In a robot hand's thumb, two hinges each need a bearing at both ends of their steel pin.

- Pin: 2.97 mm across, hardened and ground.
- The inner member is 10.2 mm wide and has a 4 mm bore at each side, with a 0.3 mm chamfer at its mouth.
- The outer member's walls stand 13.1 mm apart, centred on it. The bearings must keep the two members centred, with about 0.05 mm of play at each side.
- A flat link swings in the same side gap. It is joined to the inner member 4.8 mm from the pin's axis by an eye 3.7 mm across. Its bar is 2.8 mm wide, and the bar's middle line passes the pin's axis at 4.1 mm or more.
- Greatest load: about 290 N on one hinge, with slow swings of 59°. Of this, 240 N comes from the screw that bends the thumb, midway between the two bearings, and 50 N from the link, 5.8 mm to one side of the middle.
- Greased once at assembly; dry indoor use.
- 4,000 a year.

The motion is slow and the room small, so a plain sleeve is enough. Phosphor bronze suits the ground steel pin and keeps running on little grease. It is a round part, turned from bar in one clamping.

The gap beside the inner member is (13.1 - 10.2) / 2 = 1.45 mm. A flange 1.4 mm thick fills it to 0.05 mm, so the sleeve is also the spacer and no loose washer is needed. The flange is only 4.8 mm across: its edge is 2.4 mm from the axis and the link's eye begins at 4.8 - 1.85 = 2.95 mm, its bar at 4.1 - 1.4 = 2.7 mm. The bore's chamfer opens to 4.6 mm, so the flange seats on a ring only 0.1 mm wide: its edge on that side is deburred but not chamfered.

The barrel behind the flange is 1.6 mm long and 4.03 mm across, 0.03 mm tight in its bore, with a 0.15 mm chamfer to start it. The 3.02 mm bore runs through the full 3 mm. The bearings' middles lie 5 mm to either side, so the one beside the link takes 240 / 2 + 50 x (5 + 5.8) / 10 = 174 N, about 175 N. That gives 175 / (3 x 3) = 19 MPa, modest for this pairing.

CAD program (FreeCAD, mm):

```python
"""Thumb sleeve."""

import FreeCAD as App
import Part
from FreeCAD import Vector

PIN_D = 3
SLEEVE_D = 4
SIDE_PLAY = 0.1
FLANGE_D = 4.8  # a sleeve is pressed in up to its flange
THUMB_INSIDE = 6.55
THUMB_TONGUE = 5.1

SLEEVE_PRESS, SLEEVE_PLAY = 0.03, 0.02
length = 3
flange_t = THUMB_INSIDE - SIDE_PLAY / 2 - THUMB_TONGUE

sleeve = Part.makeCylinder((SLEEVE_D + SLEEVE_PRESS) / 2, length)
sleeve = sleeve.makeChamfer(0.15, [e for e in sleeve.Edges if e.BoundBox.ZMax < 0.01])
flange = Part.makeCylinder(FLANGE_D / 2, flange_t, Vector(0, 0, length - flange_t))
sleeve = sleeve.fuse(flange).removeSplitter()
hole = Part.makeCylinder((PIN_D + SLEEVE_PLAY) / 2, length + 2, Vector(0, 0, -1))
thumb_sleeve = sleeve.cut(hole)

result = thumb_sleeve
Part.show(result)
```
